- Back disc of a blower wheel for an air shower. It carries 24 vanes and takes the drive from the hub.
- Wheel: 180 mm outside diameter, 2800 rpm, at most 2.8 N·m.
- Hub: pilot 24 in diameter, flange 56, with three 4.1 holes at 120° on a 21 radius.
- Vanes: every 15°, bent from 1.21 sheet to an inside radius of 15. The centre of that arc lies 76 out along a radius and 10 to the side.
- Each vane has an end tab that covers the arc from 260° to 295°, counted from the outward radius. A ring then goes over the far ends of all 24 vanes at once.
- Each vane pulls outward with 0.018 kg x 293² x 0.078 m = 120 N, half of it on this disc.
- The air has passed only a coarse filter.
- Four per machine, 400 a year.

Twenty-four vanes have to sit at exact angles, so the disc itself places them. Each tab gets a curved slot, 1.45 wide for 1.21 sheet. The 0.12 of play on every side lets the vanes shift until the ring goes over all their far ends. The tabs are then rolled down, which needs no welding heat that could warp the wheel.

The slots leave 6.8 mm of metal to the rim. A vane's 60 N there makes 60 / (2 x 6.8 x 1.21) = 4 MPa in shear. The disc's own spin adds about 7850 x 26.4² = 5.5 MPa. Sheet of 1.21 mm is ample.

The 24.2 bore centres on the hub's pilot with 0.1 a side. Three 4 mm rivets take the torque: 2.8 / (3 x 0.021) = 44 N each.

Laser cutting makes bore, rivet holes and slots in one setting, so they stay true to each other, and it needs no die at 400 a year. Galvanised sheet resists rust without paint. The edges are brushed.

The model, in CadQuery:

```python
"""Impeller disc."""

import math
import cadquery as cq

LIGHT = 1.21
WHEEL_D = 180
BLADES = 24
BLADE_CENTRE = (76, 10)
BLADE_R = 15
BLADE_TAB = (260, 295)
TAB_PLAY = 0.12
HUB_PILOT = 24
HUB_RIVETS = 21
RIVET_HOLE = 4.1


def middle(span):
    return (span[0] + span[1]) / 2


def length(span):
    return span[1] - span[0]


def polar(radius, degrees, centre=(0, 0)):
    return centre[0] + radius * math.cos(math.radians(degrees)), centre[1] + radius * math.sin(math.radians(degrees))


def arc_strip(centre, radius, t, arc):
    """Section of a rolled strip between two angles."""
    return (
        cq.Workplane("XY")
        .moveTo(*polar(radius, arc[0], centre))
        .threePointArc(polar(radius, middle(arc), centre), polar(radius, arc[1], centre))
        .lineTo(*polar(radius + t, arc[1], centre))
        .threePointArc(polar(radius + t, middle(arc), centre), polar(radius + t, arc[0], centre))
        .close()
    )


def about(centre, size):
    return centre - size / 2, centre + size / 2


def blade_disc(bore):
    """A disc with a slot for each blade's tab."""
    arc = about(middle(BLADE_TAB), length(BLADE_TAB) + 2 * math.degrees(TAB_PLAY / BLADE_R))
    slot = arc_strip(BLADE_CENTRE, BLADE_R - TAB_PLAY, LIGHT + 2 * TAB_PLAY, arc).extrude(LIGHT).val()
    slots = cq.Workplane("XY").polarArray(0, 0, 360, BLADES).eachpoint(lambda loc: slot.moved(loc))
    return cq.Workplane("XY").circle(WHEEL_D / 2).circle(bore / 2).extrude(LIGHT).cut(slots)


def hub_rivets():
    return [polar(HUB_RIVETS, a) for a in range(60, 360, 120)]


result = (
    blade_disc(HUB_PILOT + 0.2)
    .faces(">Z")
    .workplane(origin=(0, 0, 0))
    .pushPoints(hub_rivets())
    .hole(RIVET_HOLE)
)
```
